For the hand control in a lamp's cable we need 200,000 bottom covers a year. Heights are from the cover's outer face, x along the cable from the middle. The case above it has an opening 86.8 × 20.8 mm with 5.4 mm corners. Both its long walls have windows 6.4 mm wide, from z = 1.2 to 2.8 mm, at x = −32, 0 and 32 mm. A circuit board, 71.5 × 19.6 mm, must be borne at z = 3 mm under four keys that are pressed by thumb; leads are soldered through it at x = ±32.5 mm. A 3.5 mm lead runs out at each end at z = 6 mm, through a notch 3.9 mm wide at its foot. Ribs in the case press on the leads at x = ±37 mm, down to z = 7.3 mm. Pulls of 30 N must be stopped there. The cover should close without screws.

No screws means snaps, and ABS is springy enough for them at this size. The cover is a 1.6 mm moulded plate that sits inside the case's opening with 0.15 mm all round.

Six barbs, 6 mm wide, reach 0.5 mm into the windows. Their upper sides slope, so the cover pushes straight in, and their flat undersides hold it.

Two rails, 1.2 mm thick at y = ±4 mm, carry the board, so a thumb's push goes into the plate and does not bend the board. They stop at x = ±30 mm, 2.5 mm short of the soldered leads.

At x = ±37 mm a cross rib rises to z = 4.7 mm. Against the case's rib it leaves 2.6 mm for the 3.5 mm lead. That squeeze takes the pull, though the 30 N must be proved on samples. At each end a 3.4 mm tongue fills the notch up to the underside of the lead.

The model, in OpenSCAD:

```openscad
// Control lid.

$fn = 96;

DRAFT = 1;
CABLE_D = 3.5;
RIB_T = 1.2;
CASE_L = 90;
CASE_W = 24;
CASE_R = 7;
CASE_WALL = 1.6;
LEAD_Z = 6;
GRIP_X = 37;
GRIP_GAP = 2.6;
PCB_Z = 3;
SNAP_X = [-32, 0, 32];  // the outer snaps lie beside the ribs that pinch the leads
SNAP_W = 6;
SNAP_Z = 1.2;
SNAP_H = 1.4;
BARB = 0.5;
SUPPLY_PADS = [for (y = [2.3, -2.3]) [-32.5, y]];
OUTPUT_PADS = [for (y = [4.6, 0, -4.6]) [32.5, y]];

inset = CASE_WALL + 0.15;
edge = CASE_W / 2 - inset;

// A rectangular prism that narrows from z = start to z = end.
module drafted(x0, x1, width, start, end, angle = DRAFT, y = 0) {
    length = x1 - x0;
    height = end - start;
    narrowing = 2 * height * tan(angle);
    translate([(x0 + x1) / 2, y, start])
        linear_extrude(height, scale = [1 - narrowing / length, 1 - narrowing / width])
            square([length, width], center = true);
}

module plate() {
    r = CASE_R - inset;
    linear_extrude(CASE_WALL)
        offset(r = r)
            square([CASE_L - 2 * (inset + r), CASE_W - 2 * (inset + r)], center = true);
}

module snap() {
    rotate([90, 0, 90])
        linear_extrude(SNAP_W, center = true)
            polygon([
                [edge - 1.2, SNAP_Z],
                [edge + BARB + 0.15, SNAP_Z],
                [edge + BARB + 0.15, SNAP_Z + 0.3],
                [edge, SNAP_Z + SNAP_H],
                [edge - 1.2, SNAP_Z + SNAP_H],
            ]);
}

module lid() {
    union() {
        plate();

        for (y = [-4, 4])  // rails under the switches, short of the soldered leads
            drafted(SUPPLY_PADS[0][0] + 2.5, OUTPUT_PADS[0][0] - 2.5, RIB_T, CASE_WALL, PCB_Z, y = y);

        for (side = [-1, 1]) {
            drafted(side * GRIP_X - 0.6, side * GRIP_X + 0.6, 14, CASE_WALL, LEAD_Z - GRIP_GAP / 2);
            x = side * (CASE_L / 2 - 1.2);  // tongue in the lead's notch
            drafted(x - 1, x + 1, CABLE_D - 0.1, 0, LEAD_Z - CABLE_D / 2, 2);
        }

        for (x = SNAP_X)
            translate([x, 0, 0]) {
                snap();
                mirror([0, 1, 0]) snap();
            }
    }
}

lid();
```
